Conductor for the left pole of a 600 A, 600 V switch, from the busbar contacts to the switch blades.

- Datum: the blades' pivot on the pole's centreline; depths run backward. The strap's mid-height is 105 up.
- Twin blades, 128 long and 32 wide, close on its front end with 6 between them and swing 26 degrees toward the door. They must part at their tips, where the arc plates are.
- An insulating base guides it at depth 46 to 56, in a slot 6.6 x 50.6.
- Clip: two 6 mm rivets at depth 80, 26 apart in height.
- Busbar contacts: 65 to the right, on two 6 mm rivets at depth 196, 26 apart. The busbar's tip is at depth 266.
- A keeper at depth 160 to 172 holds the straps of all phases in 7 mm slots at 35 centres. Surface distance asked: 51 mm.
- About 2 A/mm²; short lengths may carry more.
- One a switch, 600 a year.

The busbars stand 35 mm apart and the poles 100, so this strap has to step 65 mm sideways. Two bends in one copper bar do that without a joint.

- **Section:** 50 x 6 mm, 300 mm², for 2 A/mm². Each pair of 6.2 mm rivet holes leaves 226 mm², or 2.7 A/mm² over a short length.
- **Step:** between depths 108 and 146, behind the clip and clear of the keeper. The inside radius is 7.5 mm.
- **Contact end:** cut at 26 degrees, with the top foremost. The opening blades leave the lower part first and the top last, near their tips.
- **Lead-in:** both faces are ground at 20 degrees to a 2 mm nose, so the closing blades ride on without catching.
- **Rear end:** depth 264, 2 mm short of the busbar.
- **Finish:** only 28 mm of keeper lies between neighbouring straps, so epoxy covers the copper from clip to contacts. That coat still needs a test. The bare ends are silvered.

The model, in CadQuery:

```python
"""Left strap. X runs right and Y backward from the blades' pivot; Z counts from the strap's mid-height, 105 above the pivot."""

from math import atan2, cos, radians, sin, tan
import cadquery as cq

ROTOR_SWING = 26
POLE_PITCH, STAB_PITCH = 100, 35
BAR_T = 6
BAR_H = 50
BAR_R = 7.5
TIP_Y = -12
STRAP_END = 264
DOG_LEG = (108, 146)
BEVEL = 2
BEVEL_ANGLE = 20
CLIP_RIVET_Y = 80
RIVET_PITCH = 26
FINGER_Y = 184
FINGER_RIVET_Y = 12

offset = POLE_PITCH - STAB_PITCH
lead, half = BEVEL / tan(radians(BEVEL_ANGLE)), BAR_T / 2

# Bent bar, drawn with sharp corners and then rounded at the bends
bend = atan2(offset, DOG_LEG[1] - DOG_LEG[0])
mitre = half * tan(bend / 2)
corners = [
    (-half, DOG_LEG[0] + mitre, BAR_R + BAR_T),
    (offset - half, DOG_LEG[1] + mitre, BAR_R),
    (offset + half, DOG_LEG[1] - mitre, BAR_R + BAR_T),
    (half, DOG_LEG[0] - mitre, BAR_R),
]
strap = (
    cq.Workplane("XY")
    .moveTo(-half, TIP_Y)
    .lineTo(*corners[0][:2])
    .lineTo(*corners[1][:2])
    .lineTo(offset - half, STRAP_END)
    .lineTo(offset + half, STRAP_END)
    .lineTo(*corners[2][:2])
    .lineTo(*corners[3][:2])
    .lineTo(half, TIP_Y)
    .close()
    .extrude(BAR_H / 2, both=True)
)
for x, y, radius in corners:
    strap = strap.edges(cq.selectors.NearestToPointSelector((x, y, 0))).fillet(radius)

# Slanted tip, bevelled on both sides
swing = radians(ROTOR_SWING)
tip_plane = cq.Plane(
    origin=(0, TIP_Y, BAR_H / 2), xDir=(1, 0, 0), normal=(0, -sin(swing), cos(swing))
)
flat = half - BEVEL
rise = (BAR_T - flat) * lead / BEVEL
tip = (
    cq.Workplane(tip_plane)
    .polyline([
        (-BAR_T, -BAR_H),
        (BAR_T, -BAR_H),
        (BAR_T, rise),
        (flat, 0),
        (-flat, 0),
        (-BAR_T, rise),
    ])
    .close()
    .extrude(2 * BAR_H, both=True)
)

# Rivet holes
rivets = (
    cq.Workplane("YZ")
    .pushPoints([
        (y, s * RIVET_PITCH / 2)
        for y in (CLIP_RIVET_Y, FINGER_Y + FINGER_RIVET_Y)
        for s in (1, -1)
    ])
    .circle(6.2 / 2)
    .extrude(POLE_PITCH, both=True)
)

result = strap.cut(tip).cut(rivets)
```
